At the tail of a small walking robot, two toggle switches need a mount between the chassis plates. The plates are 3.175 mm thick and 47.63 mm apart, over 50 mm wide at that place, and can be slotted. The main switch is the emergency stop, which a teacher strikes downward. It has a 12 mm threaded bushing and a body 18 mm wide, 29 mm along its throw and 17 mm deep. The logic switch has a 6 mm bushing and a body of 8 × 13 mm, 10 mm deep. Both levers face the rear. The panel is fitted before the upper plate comes down. 300 a year.

Trapping the panel between the plates saves every screw, so it is a flat piece, laser-cut from 3.175 mm polycarbonate. It is 26 mm wide and 47.63 mm high between its shoulders. Four tabs, each 4 mm wide, go through the plates' thickness at the corners. Set that far apart they keep the panel from twisting when a lever is struck, and their bevelled corners help the upper plate find them.

The main switch stands upright, so that down is off. Its hole is 32 mm above the lower plate, and the 29 mm body then ends 1.1 mm under the upper one. The logic switch lies on its side at 8 mm, which leaves 5.5 mm between the two bodies. The holes are 12.3 and 6.3 mm, 0.3 mm over the bushings.

The part in build123d (millimetres):

```python
"""Switch panel. Drawn flat, its lower shoulders on y = 0; the tabs' corners are cut back to lead them in."""

from collections import namedtuple
from build123d import *

PLATE, GAP = 3.175, 47.63
PANEL_W = 26
PANEL_TAB = 4
LEAD_IN = 0.4
Toggle = namedtuple("Toggle", "body thread bush lever tip lean height")
MAIN_SWITCH = Toggle((18, 29, 17), (12, 1), 11, 17, 5.2, 11, 32)
LOGIC_SWITCH = Toggle((8, 13, 10), (6, 0.75), 8, 10, 3, 8, 8)
BUSH_PLAY = 0.3

with BuildPart() as panel:
    with BuildSketch() as outline:
        with Locations((0, GAP / 2)):
            Rectangle(PANEL_W, GAP)
            with GridLocations(PANEL_W - PANEL_TAB, 0, 2, 1):
                Rectangle(PANEL_TAB, GAP + 2 * PLATE)
        chamfer([v for k in (0, -1) for v in outline.vertices().group_by(Axis.Y)[k]], 2 * LEAD_IN)
    extrude(amount=PLATE)
    for toggle in (MAIN_SWITCH, LOGIC_SWITCH):
        with Locations((0, toggle.height)):
            Hole((toggle.thread[0] + BUSH_PLAY) / 2)

result = panel.part
```
